- Four of these hold the plastic lid of a pneumatic control box at the right distance from its steel back plate.
- Datum: the back plate's inner face. The lid's inner face lies 106.2 mm above it.
- Back plate: 4 mm thick, with a 5.5 mm hole for an M5 x 12 screw.
- Lid: 4.8 mm thick, with the same hole and screw. On its posts, its rim hangs 0.2 mm clear of the box's walls.
- The box's walls stand 20 mm from the post's axis on two sides. At one of the four posts, a vacuum tank comes within 8 mm of the axis.
- Load: the pull of the screws, and knocks on the lid's knobs.
- Inside a closed box in a dry hall. The lid comes off for service.
- 600 a year.

A plain round post is enough, so the only close size is its length: 106.2 mm, the distance between the two faces. The lid then seats on four posts and its screws do not bend it.

I take 12 mm bar. Round an M5 thread that leaves 3.5 mm of wall, it gives the plastic a wide seat, and it stays 14 mm clear of the box's walls and 2 mm clear of the tank. Thicker bar would soon touch the tank.

Both ends are tapped M5, 12 mm deep. The screws reach 8 mm in at the back and about 7 mm at the lid, which is enough thread in aluminium 6061 even when the lid is opened often. Aluminium also needs no coating inside a dry box.

A post 0.2 mm short would let the lid's rim down onto the walls, and a saw alone does not surely hold that. So the bar is sawn a little long, and both ends are faced on a lathe to 106.2 ± 0.1 mm. Drilling and tapping both ends and tumbling off the burrs is the rest of the work.

CAD program (FreeCAD, mm):

```python
"""Lid post."""

from math import radians, tan
import FreeCAD as App
import Part
from FreeCAD import Vector

UP = Vector(0, 0, 1)
DOWN = Vector(0, 0, -1)
M5_D = 5
M5_PITCH = 0.8
M5_DRILL = 4.2

POST_D = 12
BOX_BACK_T = 4
BOX_DEPTH = 115
LID_WALL = 4.8
LID_POST_L = BOX_DEPTH - LID_WALL - BOX_BACK_T
LID_POST_HOLES = [(Vector(0, 0, 0), UP, 12), (Vector(0, 0, LID_POST_L), DOWN, 12)]


def drill(shape, holes):
    """Drilled and tapped holes, each ending in the point of a 118 degree drill."""
    for at, along, thread_depth in holes:
        depth = thread_depth + 3 * M5_PITCH
        point = M5_DRILL / 2 / tan(radians(59))
        shape = shape.cut(Part.makeCylinder(M5_D / 2, thread_depth, at, along))
        shape = shape.cut(Part.makeCylinder(M5_DRILL / 2, depth, at, along))
        shape = shape.cut(Part.makeCone(M5_DRILL / 2, 0, point, at + along * depth, along))
    return shape


piece = Part.makeCylinder(POST_D / 2, LID_POST_L)
piece = drill(piece, LID_POST_HOLES)

result = piece.removeSplitter()
Part.show(result)
```
